- Fixes a small circuit board to a drone's carbon mast, which is 8 mm in diameter and must not be drilled.
- Height along the mast is set at assembly.
- Datum: the mast's axis, level with the board's middle; x to the right, y to the rear, z up.
- The board is 35 x 34 mm and 1.6 mm thick. It stands upright with its back at y −10. It has two 2.4 mm holes at x ±14.5, z −14 and none at the top.
- Sensor leads run up behind the mast, from y 7 rearward.
- Board and parts push with about 0.6 N in a hard landing.
- Quantity: 12 a year.

A mast that may not be drilled calls for a clamp. A ring 10 mm high, with an 8.2 mm bore, is slit on one side and closed by an M3 screw through its ears. It slides to any height and then grips. The ring's outside is 13 mm, so it ends at y 6.5, just short of the leads. The ears point sideways, out of their way.

A flat strip, 8 mm wide and 3.5 mm thick, stands in front of the ring, with a cross-bar at its foot for the two board holes. Three bosses, each 2 mm high, hold the board off the strip: two at the screws and a third at the top, where the board only rests. Pilot holes of 1.8 mm take 2.2 mm tapping screws straight into the plastic.

Printed PA12 is tough enough for the clamp to flex, and makes it all in one piece.

CAD program (FreeCAD, mm):

```python
"""Board clip. Its origin is on the mast's axis, level with the middle of the board."""

import FreeCAD as App
import Part
from FreeCAD import Vector

CLEAR_M3 = 3.4
MAST_D = 8
SOCKET_PLAY = 0.2
SLIT = 1.5
BOARD_SIZE = (35, 34)
BOARD_OFF = 10
BOARD_HOLE = (14.5, -14)
CLIP_RING_H = 10
CLIP_RING_D = 13
CLIP_PINCH_X, CLIP_EAR_W = 9, 7

bore, low = (MAST_D + SOCKET_PLAY) / 2, BOARD_HOLE[1] - 3
back = Vector(0, -1, 0)

# plate: a cross bar with round ends and an upright
hx, hz = BOARD_HOLE
y = -(BOARD_OFF - 5.5)
top = low + BOARD_SIZE[1] - 1
right = Part.Arc(Vector(hx, y, low), Vector(hx + 3, y, hz), Vector(hx, y, hz + 3))
left = Part.Arc(Vector(-hx, y, hz + 3), Vector(-hx - 3, y, hz), Vector(-hx, y, low))
upright = Part.makePolygon([
    Vector(hx, y, hz + 3),
    Vector(4, y, hz + 3),
    Vector(4, y, top),
    Vector(-4, y, top),
    Vector(-4, y, hz + 3),
    Vector(-hx, y, hz + 3),
])
bottom = Part.LineSegment(Vector(-hx, y, low), Vector(hx, y, low))
outline = Part.Wire([bottom.toShape(), right.toShape()] + upright.Edges + [left.toShape()])
plate = Part.Face(outline).extrude(back * 3.5)

pads = [
    Part.makeCylinder(2.8, 2, Vector(px, -(BOARD_OFF - 2), pz), back)
    for px, pz in (BOARD_HOLE, (-BOARD_HOLE[0], BOARD_HOLE[1]), (0, 13))
]
ring = Part.makeCylinder(CLIP_RING_D / 2, CLIP_RING_H, Vector(0, 0, -CLIP_RING_H / 2))
ears = Part.makeBox(CLIP_PINCH_X + 4, CLIP_EAR_W, CLIP_RING_H,
                    Vector(0, -CLIP_EAR_W / 2, -CLIP_RING_H / 2))
clip = plate.multiFuse(pads + [ring, ears]).removeSplitter()

clip = clip.cut(Part.makeCylinder(bore, CLIP_RING_H, Vector(0, 0, -CLIP_RING_H / 2)))
clip = clip.cut(Part.makeBox(CLIP_PINCH_X + 5, SLIT, CLIP_RING_H,
                             Vector(0, -SLIT / 2, -CLIP_RING_H / 2)))
clip = clip.cut(Part.makeCylinder(CLEAR_M3 / 2, CLIP_EAR_W,
                                  Vector(CLIP_PINCH_X, CLIP_EAR_W / 2, 0), back))
for side in (1, -1):
    # pilots for 2.2 tapping screws
    clip = clip.cut(Part.makeCylinder(1.8 / 2, BOARD_OFF,
                                      Vector(side * BOARD_HOLE[0], 0, BOARD_HOLE[1]), back))

result = clip.removeSplitter()
Part.show(result)
```
